- Main vessel of a single-use cell culture flask. Cells grow on its floor, 12.5 cm² flat, viewed from below. It stands on end to be filled and needs volume marks.
- Datum: standing end z = 0, seam plane y = 0, centreline x = 0.
- Lid, at y = 0: 40.0 mm wide to z = 36.2, tapering to 17.8 at z = 57.5. Its ridge, 0.9 wide and 0.8 high, runs 1.15 inside the edge. Sealed joint, no glue or crevice.
- Screw cap: thread 17.7 × 2.5 mm, ridge bore 16.2; plug 13.78 across, 1.8 below its ceiling.
- Lying flat, 8 mL stays 2 mm below the mouth; 8 mm pipettes reach most of the floor.
- Stacks in a recess 37.6 wide, 0.6 deep, with lugs at z = 14.5 to 16.
- 50 N on floor or cap, 0.2 bar, 4 to 60 °C, gamma.
- 2,000,000 a year; mould slides run only square.

The floor must be clear, flat and fit for cells, so the body is injection moulded in medical polystyrene with even 1.5 mm walls. The core leaves through the open side.

The neck is canted 11° towards the lid. That lifts the mouth above 8 mL and points a pipette at the floor. The cant lies in the plane of symmetry, so square side slides still release the thread. They cannot form the bore, which is cored small and reamed to 13.6 mm. This leaves the plug 0.18 mm of squeeze. Two slots in the thread let gas out when the cap is loose.

The flange has a groove 1.2 mm wide and 0.5 mm deep. It centres the lid's ridge and takes its melt in ultrasonic welding.

Seven ribs, 0.9 mm high, drop into the recess of the flask below, with side gaps for its lugs. Two wedge feet make up for the end wall's 1.5° draft, so the volume marks read level.

The model, in FreeCAD:

```python
"""Body. Here y runs from the top of the lid's rim towards the floor, so the brief's seam plane, y = 0, lies at y = 2.4; x and z are the brief's."""

import FreeCAD as App
import Part
from FreeCAD import Vector
from math import cos, radians, sin, tan

WIDTH, KNEE_Z, TOP_Z, SHOULDER_ANGLE, END_R, CORNER_R = 38.6, 36, 56.8, 27.5, 2.2, 1.8
FLOOR_Y, RAMP_Z, RAMP_ANGLE, EDGE_R = 24, 48.7, 45, 0.3
SIDE_DRAFT, END_DRAFT, SHOULDER_DRAFT, TOP_DRAFT, RIB_DRAFT = 2, 1.5, 7, 1, 5
WALL, INSIDE_R = 1.5, 1.2
FLANGE, FLANGE_T, FLANGE_R = 0.7, 1, 0.2
FOOT_X, FOOT_W, FOOT_END_Y, FOOT_DRAFT = 13.8, 0.6, 23, 0.5
RIB_INSET, RIB_W, RIB_H, RIB_R = 0.6, 1, 0.9, 0.2
END_GAP_X, END_GAP_W, SIDE_GAP_Z, SIDE_GAP_W = 8.4, 8.7, 18.7, 9
SHOULDER_GAP_Z, SHOULDER_GAP_W, TOP_GAP_W = 40.2, 8.2, 6
GATE_Z = 48.4
GATE_D = 1
SCAR_DEPTH = 0.3
PAD_D = 3
PATCH_Y, PATCH_W, PATCH_START, PATCH_L, PATCH_SKEW, PATCH_DEPTH = 5, 12, 3.2, 16, 14, 0.1  # the steel's matt texture, drawn as a shallow recess
TICK_ML, TICK_Y, TICK_L, TICK_W, TICK_DEPTH = (2, 5, 10, 15, 20), 5, 6.7, 0.5, 0.2
MAX_ML, MAX_L = 8, 15.3  # the long line: the most that is recommended
RIM_H = 0.6
LID_T = 1.5
WELD_INSET = 0.45
DIRECTOR_H = 0.8
VEE_W = 1.2
VEE_DEPTH = 0.5
VEE_FLOOR = 0.3
COLLAPSE = DIRECTOR_H - VEE_DEPTH  # the weld shuts the seam on both sides of the groove
SEAM_Y = RIM_H + LID_T + COLLAPSE
NECK_Y, CANT, NECK_D, NECK_ROOT = 10.5, 11, 15.8, 8
NECK_L, LEAD_IN, LEAD_ANGLE = 14.4, 0.5, 30
BORE_D = 13.6  # the shop's moulds have no angled pin, so the bore is cored small and reamed on its axis, without draft
THREAD_D, PITCH, TURNS, RIDGE_W, FLANK_ANGLE, THREAD_START = 17.7, 2.5, 2, 1.5, 30, 2
THREAD_L = TURNS * PITCH + RIDGE_W
VENT_W, VENT_FLARE = 2, 10
NECK = App.Placement(Vector(0, NECK_Y, TOP_Z + FLANGE), App.Rotation(Vector(1, 0, 0), CANT))


def slope(angle):
    return tan(radians(angle))


def polygon(points):
    return Part.makePolygon(points + points[:1])


def round_off(points, radii):
    """The polygon with a radius at each corner; 0 leaves the corner sharp."""
    arcs = []
    for before, point, after, r in zip(points[-1:] + points[:-1], points, points[1:] + points[:1], radii):
        u, v = (before - point).normalize(), (after - point).normalize()
        half = u.getAngle(v) / 2
        middle = point + (u + v).normalize() * (r / sin(half) - r)
        arcs.append((point + u * (r / tan(half)), middle, point + v * (r / tan(half))))
    edges = []
    for last, arc, r in zip(arcs[-1:] + arcs[:-1], arcs, radii):
        edges.append(Part.LineSegment(last[2], arc[0]).toShape())
        if r > 0:
            edges.append(Part.Arc(*arc).toShape())
    return Part.Wire(edges)


def turned(points):
    """The solid of revolution round z of a profile of (radius, z) points."""
    profile = Part.Face(polygon([Vector(x, 0, z) for x, z in points]))
    return profile.revolve(Vector(0, 0, 0), Vector(0, 0, 1), 360)


def block(width, height, depth, draft):
    """A block centred on the XZ plane's origin, which runs along y and draws in by the draft."""
    x, z, d = width / 2, height / 2, depth * slope(draft)
    return Part.makeWedge(-x, 0, -z, d - z, d - x, x, depth, z, z - d, x - d)


def corners(y, inset):
    """The end, knee and top corner (x, z) of the right-hand walls at y, inset from their outside."""
    depth, a = y - SEAM_Y, radians(SHOULDER_ANGLE)
    side = WIDTH / 2 - depth * slope(SIDE_DRAFT) - inset
    end = FLANGE + depth * slope(END_DRAFT) + inset
    top = TOP_Z - depth * slope(TOP_DRAFT) - inset
    shoulder = WIDTH / 2 * cos(a) + KNEE_Z * sin(a) - depth * slope(SHOULDER_DRAFT) - inset
    return [(side, end), (side, (shoulder - side * cos(a)) / sin(a)), ((shoulder - top * sin(a)) / cos(a), top)]


def hexagon(right, y):
    return [Vector(x, y, z) for x, z in right + [(-x, z) for x, z in reversed(right)]]


def rounded(right, y, inset):
    end, corner = END_R - inset, CORNER_R - inset
    return round_off(hexagon(right, y), [end, corner, corner, corner, corner, end])


def outline(inset, y=SEAM_Y):
    """The outline at the seam, inset from the walls' outside, drawn at y."""
    return rounded(corners(SEAM_Y, inset), y, inset)


def tray(inset):
    """The solid within the walls, floor and ramp, inset from their outside, with sharp edges."""
    walls = Part.makeLoft([polygon(hexagon(corners(y, inset), y)) for y in (SEAM_Y, FLOOR_Y - inset)], True, True)
    normal = Vector(0, 1, slope(RAMP_ANGLE)).normalize()
    above_ramp = Part.makeCylinder(WIDTH, WIDTH, Vector(0, FLOOR_Y, RAMP_Z) - normal * inset, normal)
    return walls.cut(above_ramp)


def creases(solid):
    """The edges between the walls."""
    return [e for e in solid.Edges if abs(e.tangentAt(e.FirstParameter).y) > 0.9]


def outside():
    """The body's outer form, up to the seam."""
    solid = tray(0)
    solid = solid.makeFillet(END_R, [e for e in creases(solid) if e.CenterOfMass.z < KNEE_Z / 2])
    solid = solid.makeFillet(CORNER_R, [e for e in creases(solid) if e.CenterOfMass.z > KNEE_Z / 2])
    return solid.makeFillet(EDGE_R, [e for e in solid.Edges if e.BoundBox.YMin > FLOOR_Y / 2])


def room():
    """The body's hollow. Its flat face, within the rounded corners, is the growth area."""
    hollow = tray(WALL)
    return hollow.makeFillet(INSIDE_R, [e for e in hollow.Edges if e.CenterOfMass.y > SEAM_Y + WALL])


def ring(path, wide, narrow, height, tip_r=0):
    """A ridge of V section round the path, which stands on the path's plane and points to the floor."""
    first = path.Edges[0]  # runs along x
    start = first.valueAt(first.FirstParameter)
    section = [(0, -wide / 2), (height, -narrow / 2), (height, narrow / 2), (0, wide / 2)]
    profile = round_off([start + Vector(0, y, z) for y, z in section], [0, tip_r, tip_r, 0])
    return path.makePipeShell([profile], True, False)


def weld_groove():
    return ring(outline(WELD_INSET), VEE_W, VEE_FLOOR, VEE_DEPTH)


def neck():
    """The neck's outside with its slotted thread. Its root runs into the top wall and the ramp."""
    r, crest, start = NECK_D / 2, THREAD_D / 2, NECK_L - THREAD_START
    flank, end = (crest - r) * slope(FLANK_ANGLE), start - THREAD_L
    thread = turned([(0, end - flank), (r, end - flank), (crest, end), (crest, start), (r, start + flank), (0, start + flank)])
    inner, outer = (r + crest - VENT_W) / 2, (r + crest + VENT_W) / 2
    inner_w, outer_w = VENT_W / 2 - VENT_W * slope(VENT_FLARE), VENT_W / 2
    vent = Part.Face(polygon([Vector(inner, -inner_w, 0), Vector(outer, -outer_w, 0),
                              Vector(outer, outer_w, 0), Vector(inner, inner_w, 0)])).extrude(Vector(0, 0, NECK_L))
    thread = thread.cut([vent, vent.rotated(Vector(0, 0, 0), Vector(0, 0, 1), 180)])
    tube = Part.makeCylinder(r, NECK_ROOT + NECK_L, Vector(0, 0, -NECK_ROOT))
    return tube.fuse(thread).removeSplitter().transformed(NECK.toMatrix())


def bore():
    """The neck's passage: a lead-in, then round and straight into the flask. The plug seals just below the lead-in."""
    r = BORE_D / 2
    passage = turned([(0, -NECK_ROOT), (r, -NECK_ROOT), (r, NECK_L - LEAD_IN), (r + LEAD_IN * slope(LEAD_ANGLE), NECK_L), (0, NECK_L)])
    return passage.transformed(NECK.toMatrix())


def level(ml):
    """The height to which so many mL fill the standing flask, once it is welded."""
    back = FLOOR_Y - WALL
    side, end = corners((SEAM_Y + back) / 2, WALL)[0]
    return end + 1000 * ml / (2 * side * (back - SEAM_Y))


def side_marks():
    """What is sunk into the right-hand walls, along x: the ticks and the frosted writing patch."""
    knee, top = (Vector(x, SEAM_Y, z) for x, z in corners(SEAM_Y, 0)[1:])
    far_x, far_z = corners(FLOOR_Y, 0)[1]
    side = App.Placement(Vector(WIDTH / 2, SEAM_Y, 0), App.Rotation(Vector(0, 0, 1), 90 + SIDE_DRAFT))
    along = (top - knee).normalize()
    to_lid = (Vector(far_x, FLOOR_Y, far_z) - knee).cross(along).cross(along).normalize()
    near, far, skew = SEAM_Y - PATCH_Y, SEAM_Y - PATCH_Y - PATCH_W, PATCH_W * slope(PATCH_SKEW)
    marks = []
    for ml, length in [(ml, TICK_L) for ml in TICK_ML] + [(MAX_ML, MAX_L)]:
        place = side * App.Placement(Vector(TICK_Y - SEAM_Y + length / 2, 0, level(ml)), App.Rotation())
        marks.append(block(length, TICK_W, TICK_DEPTH, RIB_DRAFT).transformed(place.toMatrix()))
    patch = [(-skew, far), (PATCH_L - skew, far), (PATCH_L, near), (0, near)]
    patch = Part.Face(polygon([knee + along * (PATCH_START + x) + to_lid * y for x, y in patch]))
    marks.append(patch.extrude(Vector(-PATCH_DEPTH, 0, 0)))
    return Part.makeCompound(marks)


def stacking_ribs():
    """Seven ribs round the floor. They nest in the lid's rim of the flask below, and their gaps let air through."""
    (side, end), (_, knee), _ = corners(FLOOR_Y, RIB_INSET)
    top, root, height = RAMP_Z - RIB_INSET, FLOOR_Y - EDGE_R, EDGE_R + RIB_H
    top_x, gap_x = (side - (z - knee) * slope(SHOULDER_ANGLE) for z in (top, SHOULDER_GAP_Z))
    path = rounded([(side, end), (side, knee), (top_x, top)], root, RIB_INSET)
    gaps = [((0, top), TOP_GAP_W, 0)]
    for hand in (-1, 1):
        gaps += [((hand * END_GAP_X, end), END_GAP_W, 0), ((hand * side, SIDE_GAP_Z), SIDE_GAP_W, 90),
                 ((hand * gap_x, SHOULDER_GAP_Z), SHOULDER_GAP_W, 90 + hand * SHOULDER_ANGLE)]
    ribs = ring(path, RIB_W, RIB_W - 2 * height * slope(RIB_DRAFT), height, RIB_R)
    cutters = []
    for (x, z), width, angle in gaps:
        place = App.Placement(Vector(x, root, z), App.Rotation(Vector(0, -1, 0), angle))
        cutters.append(block(width, 2 * RIB_W, 2 * RIB_H, -RIB_DRAFT).transformed(place.toMatrix()))
    return ribs.cut(cutters)


def foot():
    """A wedge foot at x = 0, which widens from its sole into the end wall."""
    outlines = []
    for z in (0, corners(FOOT_END_Y, WALL / 2)[0][1]):
        grow = z * slope(RIB_DRAFT)
        near, far = SEAM_Y + FLANGE_T / 2 - grow, FOOT_END_Y + grow
        near_x, far_x = (FOOT_W / 2 + (FOOT_END_Y - y) * slope(FOOT_DRAFT) + grow / cos(radians(FOOT_DRAFT)) for y in (near, far))
        outlines.append(polygon([Vector(-near_x, near, z), Vector(near_x, near, z), Vector(far_x, far, z), Vector(-far_x, far, z)]))
    return Part.makeLoft(outlines, True, True)


# Weld flange, then walls, floor, ramp and neck
body = Part.makeLoft([outline(-FLANGE), outline(FLANGE_T * slope(RIB_DRAFT) - FLANGE, SEAM_Y + FLANGE_T)], True, True)
body = body.makeFillet(FLANGE_R, [e for e in body.Edges if e.BoundBox.YMin > SEAM_Y + FLANGE_T / 2])
body = body.fuse(outside()).removeSplitter()
walls = [f for f in body.Faces if f.BoundBox.YMax > FLOOR_Y / 2]
body = body.makeFillet(FLANGE_R, [e for f in walls for e in f.Edges if e.BoundBox.YMax < FLOOR_Y / 2])
body = body.fuse(neck()).removeSplitter()

# Two wedge feet make up for the end wall's draft, so that the flask stands upright.
body = body.multiFuse([foot().translated(Vector(x, 0, 0)) for x in (-FOOT_X, FOOT_X)]).removeSplitter()

# The gate's flat pad runs into the foot of the ramp. The gate's scar is sunk in it.
gate, pad_h = Vector(0, FLOOR_Y, GATE_Z), PAD_D * slope(RAMP_ANGLE) / 2 + EDGE_R
pad = Part.makeCone(PAD_D / 2, PAD_D / 2 + pad_h * slope(RIB_DRAFT), pad_h, gate, Vector(0, -1, 0))
body = body.fuse(pad).removeSplitter()
body = body.cut(Part.makeCone(GATE_D / 2, 0, SCAR_DEPTH, gate, Vector(0, -1, 0)))

# The hollow, the neck's passage, the weld's groove, and what lies on floor and walls
body = body.cut(room()).cut(bore()).cut(weld_groove())
body = body.fuse(stacking_ribs()).removeSplitter()
marks = side_marks()
body = body.cut([marks, marks.mirror(Vector(0, 0, 0), Vector(1, 0, 0))])

result = body.removeSplitter()
Part.show(result)
```
